Two of these, 600 a year, stand between the floor and the top plate of a small motor housing and close its ends. Both plates are 56.4 mm wide, their inner faces are 53 mm apart, and a 0.42 kg motor hangs from the upper one. Along one vertical edge, 12.5 and 40.5 mm above the floor, the wall also holds two 6.35 mm round spacers with M2 screws, which carry half of a 0.25 kg driver unit; on the outer face a cable mount is fixed by an M3.5 screw, on the centreline 40.4 mm up.

The loads are a few newtons, so the screws in the edges set the thickness, not strength. The wall is 6.35 mm thick: the round spacers then sit fully on its edge, and an M2.5 thread in the top or bottom edge keeps 1.9 mm of metal on each side.

It is a plain block, 56.4 × 6.35 × 53 mm, milled from aluminium flat bar and anodised. Milled ends keep the plates parallel.

- Two M2.5 holes in the top edge and two in the bottom, 15 mm either side of the middle and 5.8 mm deep, hold the plates.
- Two M2 holes in one side edge, 5.2 mm deep, take the driver's screws.
- One M3.5 hole goes right through for the cable mount.

The hole pattern is symmetrical front to back, so one piece serves both ends of the housing.

CAD program (CadQuery, mm):

```python
"""Head wall."""

import cadquery as cq

Y = (0, 1, 0)
Z = (0, 0, 1)
NX = (-1, 0, 0)
NZ = (0, 0, -1)
PITCH = {2: 0.4, 2.5: 0.45}
WIDTH = 56.4
DECK_T = 9.5
DECK_Z = 113.7
HALF, DECK_TOP = WIDTH / 2, DECK_Z + DECK_T
HEAD_H = 59.4
HEAD_GAP = 5.4
PLATE_T = 3.2
WALL_T = 6.35
HEAD_Z, WALL_H = DECK_TOP + HEAD_GAP, HEAD_H - 2 * PLATE_T
WALL_Z = HEAD_Z + PLATE_T
WALL_SCREWS = (-15, 15)
MOUNT_Z = 172.2
MOUNT_D = 3.5
SPACER_ROWS = (144.3, 172.3)

# Blind tapped holes: at, along, diameter, depth
WALL_HOLES = [
    *[((x, 0, z), way, 2.5, 5.8) for z, way in ((0, Z), (WALL_H, NZ)) for x in WALL_SCREWS],
    *[((HALF, 0, z - WALL_Z), NX, 2, 5.2) for z in SPACER_ROWS]]


def drill(part, holes):
    """Cuts a table of holes into the part."""
    for at, along, d, depth in holes:
        pilot = round(d - PITCH[d], 2)
        pilot_depth = depth + 2 * PITCH[d]
        # Half section of the hole, with local x running into the material
        section = cq.Plane(origin=at, xDir=along, normal=Y)
        part = part.cut(
            cq.Workplane(section)
            .polyline([
                (0, 0),
                (0, d / 2),
                (depth, d / 2),
                (depth, pilot / 2),
                (pilot_depth, pilot / 2),
                (pilot_depth + 0.3 * pilot, 0),
            ])
            .close()
            .revolve(360, (0, 0, 0), (1, 0, 0))
        )
    return part


wall = (
    cq.Workplane("XY")
    .box(WIDTH, WALL_T, WALL_H, centered=(True, True, False))
    .faces("<Y")
    .workplane(origin=(0, 0, MOUNT_Z - WALL_Z))
    .hole(MOUNT_D)
)

result = drill(wall, WALL_HOLES)
```
